Design the double gear that takes the drive from a worm to the next wheel in a small toy gearbox. Positions along its axle count from the worm's axis, in mm.

The worm is acetal, single start, right hand, module 0.5, pitch diameter 5, and its axis passes 7.5 from the axle. The next wheel has 32 teeth of module 0.5 and is also acetal. It lies 12 from the axle, between 3.3 and 5.3. The axle is a fixed steel pin of 2.0. Housing bosses face the gear at −1.7 and 5.5.

It turns at up to 450 rpm, greased. The worst load comes when a child forces a leg against the locked worm: 7.6 N at the worm and 9.5 N at the next wheel. One per toy, 100,000 toys a year.

The two centre distances settle the teeth: 20 toward the worm and 16 toward the next wheel. Both rings are moulded as one piece, so no joint has to carry the torque.

The 20-tooth ring is 3 mm wide, centred on the worm, and ends at 1.5. It must stop short of 3.3, because its 5.5 mm tip radius and the next wheel's 8.5 overlap at a distance of 12. The pinion fills the rest, up to 5.3, and covers the wheel's full width. At 9.5 N its teeth see 9.5 / (2 × 0.5 × 0.30) = 32 MPa.

Both neighbours are acetal, so I choose nylon, PA6, which runs better against it than acetal on itself. Moist nylon holds about 45 MPa, so the margin is modest.

The worm ring's teeth are straight, although the thread crosses them at 5.7°. For that they are 0.1 mm thinner than half a pitch, and the pinion's teeth 0.05. The bore is 2.15 and turns freely on the pin.

CAD program (FreeCAD, mm):

```python
"""Worm gear."""

import math
import FreeCAD as App
import Part
from FreeCAD import Vector

DRAFT = 1
FINE_DRAFT = 0.6  # on journals and cores
LEAD_IN = 0.3
LAND = 2.9  # the length of a bore that has no draft
MODULE, BACKLASH, FACE = 0.5, 0.1, 3
WORM_TEETH = 20
WORM_PINION = 16
GEAR_BACK = -FACE / 2
GEAR_FRONT = 5.3
AXLE_D = 2


def slope(height, degrees=DRAFT):
    return height * math.tan(math.radians(degrees))


def polar(radius, degrees, z=0):
    return Vector(radius * math.cos(math.radians(degrees)), radius * math.sin(math.radians(degrees)), z)


def bore(d, mouth, floor, land=LAND):
    """The room of a round hole: a lead-in, then draft if it is deep, and a straight land at the floor."""
    way, drafted = math.copysign(1, floor - mouth), abs(floor - mouth) - LEAD_IN - land
    wide = d / 2 + slope(max(drafted, 0), FINE_DRAFT)
    step = [(d / 2, floor - way * land)] if drafted > 0.01 else []
    points = [(0, mouth), (wide + LEAD_IN, mouth), (wide, mouth + way * LEAD_IN), *step, (d / 2, floor), (0, floor), (0, mouth)]
    profile = Part.Face(Part.makePolygon([Vector(x, 0, z) for x, z in points]))
    return profile.revolve(Vector(0, 0, 0), Vector(0, 0, 1), 360)


def gear_outline(module, teeth, backlash, z):
    """Involute teeth of 20 degrees with round roots, one tooth on +x."""
    pressure, pitch = math.radians(20), module * teeth / 2
    base, root, tip = pitch * math.cos(pressure), pitch - 1.25 * module, pitch + module

    def half(r):
        roll = math.acos(min(base / r, 1))
        return math.degrees((math.pi * module - backlash) / (4 * pitch) + math.tan(pressure) - pressure - math.tan(roll) + roll)

    flank = (base, (base + 2 * pitch + tip) / 4, tip)
    edges = []
    for at in (k * 360 / teeth for k in range(teeth)):
        rising = [polar(r, at - half(r), z) for r in flank]
        falling = [polar(r, at + half(r), z) for r in reversed(flank)]
        edges.append(Part.Arc(*rising).toShape())
        edges.append(Part.LineSegment(rising[-1], falling[0]).toShape())
        edges.append(Part.Arc(*falling).toShape())
        edges.append(Part.Arc(falling[-1], polar(root, at + 180 / teeth, z), polar(base, at + 360 / teeth - half(base), z)).toShape())
    return Part.Face(Part.Wire(edges))


first = (WORM_TEETH, 2 * BACKLASH)
second = (WORM_PINION, BACKLASH)
step = FACE / 2

gear = gear_outline(MODULE, *first, GEAR_BACK).extrude(Vector(0, 0, step - GEAR_BACK))
gear = gear.fuse(gear_outline(MODULE, *second, step).extrude(Vector(0, 0, GEAR_FRONT - step)))
gear = gear.cut(bore(AXLE_D + 0.15, GEAR_BACK, FACE / 2))
gear = gear.cut(bore(AXLE_D + 0.15, GEAR_FRONT, FACE / 2))

result = gear.removeSplitter()
Part.show(result)
```
